Pressed eyeshadow is sold by the shade, and this is the little dish that one shade is compacted in and used from.

- Powder: at least 1.5 g at about 1.37 g/cm³, with a face at least 18 mm each way for a brush.
- Filling: pressed at about 5 MPa, with the dish backed by a die.
- Afterwards it is glued into a plastic well, 22.4 mm square at its flat floor with 2.2 mm corners, widening slightly upward. The well is 4.5 mm deep, and the dish should stay at least 0.5 mm below its mouth.
- It must drop in freely without visibly sitting askew.
- Fingers wipe across it, in damp rooms.
- Six go in each palette, at 200,000 palettes a year.

At 1.2 million a year and 5 MPa, a drawn metal cup is the natural answer. Aluminium 3003-H14 at 0.3 mm is soft enough to draw, does not rust, and bears the pressing while the die backs it.

It measures 22 x 22 mm outside, which leaves 0.2 mm a side in the well. The depth is 3.5 mm, so its rim stays 1 mm below the mouth. Inside it is 21.4 mm square. Filled 3.1 mm deep, it takes about 1.39 cm³, or 1.9 g.

The corners have a 2 mm radius and the bottom edge 1.5 mm, both at least five times the sheet, so the cup forms in one shallow draw. The rounded bottom edge also clears the root of the well. The floor is flat, for the die and for the glue. The rim is pinch-trimmed with no flange, which would take width from the powder. Trimming alone would leave its edges sharp and burred just where fingers wipe. The empty cups are therefore tumbled until the burr is gone and both edges of the rim are rounded to about 0.1 mm, then washed before filling. That leaves 0.1 mm of the 0.3 mm sheet flat between the two rounds, and the inner one ends level with the powder's face, 3.4 mm up.

The part in CadQuery (millimetres):

```python
"""Square pan."""

import cadquery as cq

SQUARE = (22, 22)
PAN_H = 3.5
PAN_R = 2
PAN_EDGE_R = 1.5
PAN_SHEET = 0.3
RIM_EDGE_R = 0.1  # tumbled, as fingers wipe across the rim


def block(length, width, height, corner, edge):
    """Round-cornered block with a rounded bottom edge."""
    return (
        cq.Workplane("XY")
        .box(length, width, height, centered=(True, True, False))
        .edges("|Z")
        .fillet(corner)
        .faces("<Z")
        .edges()
        .fillet(edge)
    )


def cup(length, width, height, corner, edge, sheet):
    """Drawn cup with straight walls."""
    return block(length, width, height, corner, edge).faces(">Z").shell(-sheet)


result = cup(*SQUARE, PAN_H, PAN_R, PAN_EDGE_R, PAN_SHEET).faces(">Z").edges().fillet(RIM_EDGE_R)
```
